In the base of a spiral conveyor the returning belt, decks down, makes a flat quarter turn about the column's axis. The inner of its two rails is wanted, 400 a year. Its outer face must lie at radius 596.2 mm. A bought track clips over the lower edge of 4.76 mm bar, which belongs 10 mm below the chain's pin line, and covers it up to 22 mm above that line. At both ends the rail butts against a straight one. There a support touches its outer face between 30 and 58 mm above the pin line, with an M8 thread 10 mm in from the joint: 42.3 mm up at the end where the belt enters, 45.7 at the other. Nothing holds it between. The chain pulls inward with up to 700 N of tension, and the belt weighs 5 kg/m.

Chain tension round a curve presses the inner rail toward the centre, so it works as an arch: about 700 N of compression on 69 x 4.76 mm, or 2 N/mm² on average. The chain presses at the pin line, 24.5 mm below the strip's middle, and that adds 700 x 24.5 / 3777 = 4.5 N/mm² of bending. The lower edge thus sees about 7 N/mm², which is little for steel. The half share of the belt's weight is about 25 N over the whole quarter. No support is needed between the ends.

A flat strip is laser-cut from 4.76 mm steel and rolled to an exact 90°, with the face that meets the supports at 596.2 mm radius. It is then powder-coated.

The strip runs from 10 mm below the pin line to 59 above it, so it covers the supports' full height. Each end has one 9 mm hole for an M8 screw put in from the column's side, clear of track and chain. The holes differ by 3.5 mm in height, as the threads do, so the strip must be rolled to the right side: seen from the hollow side with the holes near the top, the lower hole is on the right. Rolled the other way, both holes miss their threads by 3.5 mm.

CAD program (FreeCAD, mm):

```python
"""Inner curve rail.

Z is the column's axis, upward from the underside of the base; the chain's pin line is at z = 188.6.
The belt enters at the end on the X axis.
"""

from math import atan, pi, tan

import FreeCAD as App
import Part
from FreeCAD import Vector

PLATE = 4.76
CLEAR = {6: 6.6, 8: 9, 10: 11, 12: 13.5, 14: 14.5, 16: 18}
BELT_R, RISE = 650, 711
INFEED_Z = 355
SLOPE = atan(RISE / (2 * pi * BELT_R))
SEAM_SCREW_Y = 10
CHAIN_PITCH = 19.05
TEETH = 22
WRAP_R = TEETH * CHAIN_PITCH / (2 * pi)
DECK_Z = 33
SHAFT_DROP = DECK_Z + WRAP_R
RAIL_X = 53.8
RAIL_TOP = 10
RAIL_BOTTOM = -59
RAIL_SCREW_Z = -77
CURVE_RELIEF = 0.3
X = Vector(1, 0, 0)
Y = Vector(0, 1, 0)
Z = Vector(0, 0, 1)

INNER_RAIL_R = BELT_R - RAIL_X - PLATE
LOWER_BELT_Z = INFEED_Z - 2 * SHAFT_DROP

# Each screw: the point under its head and the way the head points
head_r = INNER_RAIL_R - CURVE_RELIEF
screw_z = LOWER_BELT_Z - RAIL_SCREW_Z
seam_rise = SEAM_SCREW_Y * tan(SLOPE)
CURVE_RAIL_SCREWS = [
    (Vector(head_r, SEAM_SCREW_Y, screw_z - seam_rise), -X),
    (Vector(SEAM_SCREW_Y, head_r, screw_z + seam_rise), -Y),
]


def rect(u0, u1, v0, v1):
    """A rectangular face in (r, z)."""
    corners = [Vector(u, 0, v) for u, v in ((u0, v0), (u1, v0), (u1, v1), (u0, v1), (u0, v0))]
    return Part.Face(Part.makePolygon(corners))


def drill(shape, places, d, depth=20):
    """Holes under the heads of screws."""
    return shape.cut([Part.makeCylinder(d / 2, depth + 1, point - way * depth, way) for point, way in places])


r, pins = INNER_RAIL_R, LOWER_BELT_Z + DECK_Z
rail = rect(r, r + PLATE, pins - RAIL_TOP, pins - RAIL_BOTTOM).revolve(Vector(0, 0, 0), Z, 90)
result = drill(rail, CURVE_RAIL_SCREWS, CLEAR[8])

Part.show(result)
```
